A single-bale trailer towed by a quad rolls on two bought hubs, and this part joins them and carries the load between them. Positions are from its middle.
- Each hub has a round shank, 39 mm across, reaching from 700 inward to 500 mm. The wheel's centre is at 762 mm.
- Each shank has two round seats, 11 mm across and 8 mm deep, facing rearward at 580 and 655 mm. M10 clamp screws end in them.
- Two upright lugs that carry the bale's frame are welded on top at 287 mm on either side.
- A 60 mm square drawbar is welded to the middle of the front, and its two 40 mm square braces at 512 mm on either side.
- Each wheel pushes up with 4.4 kN at worst.
- It is used outdoors, in mud.
- 500 are needed a year.

The shanks are round and have to be gripped inside the beam, so I look for a tube whose bore nearly fits them. Square tube of 50 × 5 has a 40 mm bore, which leaves 1 mm of play for the clamp screws to take up.

Strength agrees with that choice. The wheel's 4.4 kN acts 475 mm outside the lug, and over 11.2 cm³ that gives 186 MPa, against 355 for S355.

At 1,360 mm long, the beam takes in 180 mm of each shank and stops 20 mm short of the hub. It is sawn square. Four 12.5 mm holes, 25 and 100 mm from the ends, go through the rear wall only. They centre the collars of M10 weld nuts, which give the screws more thread than a 5 mm wall would. In the rear wall they also lie at mid-height, where the wheel's load bends the beam least. The beam is powder-coated after welding.

The model, in FreeCAD:

```python
"""Axle beam: along x from its right end at x = 0, its middle at x = 680; the rear wall faces +y, and z is up."""

import FreeCAD as App
import Part
from FreeCAD import Vector

w, h, wall, r = 50, 50, 5, 8
LENGTH = 1360
SIDES = (-1, 1)  # right, left
CLAMP_Y = [side * (LENGTH / 2 - inset) for side in SIDES for inset in (25, 100)]  # stub axle clamp bolts
WELD_NUT_HOLE = 12.5

AXLE_HOLES = [(LENGTH / 2 + y, 0) for y in CLAMP_Y]


def rounded_bar(width, height, radius):
    bar = Part.makeBox(LENGTH, width, height, Vector(0, -width / 2, -height / 2))
    long_edges = [e for e in bar.Edges if e.BoundBox.XLength > LENGTH / 2]
    return bar.makeFillet(radius, long_edges)


bore = rounded_bar(w - 2 * wall, h - 2 * wall, r - wall)
holes = [
    Part.makeCylinder(WELD_NUT_HOLE / 2, wall, Vector(x, w / 2, z), Vector(0, -1, 0))
    for x, z in AXLE_HOLES
]
tube = rounded_bar(w, h, r).cut(bore).cut(holes)

result = tube
Part.show(result)
```
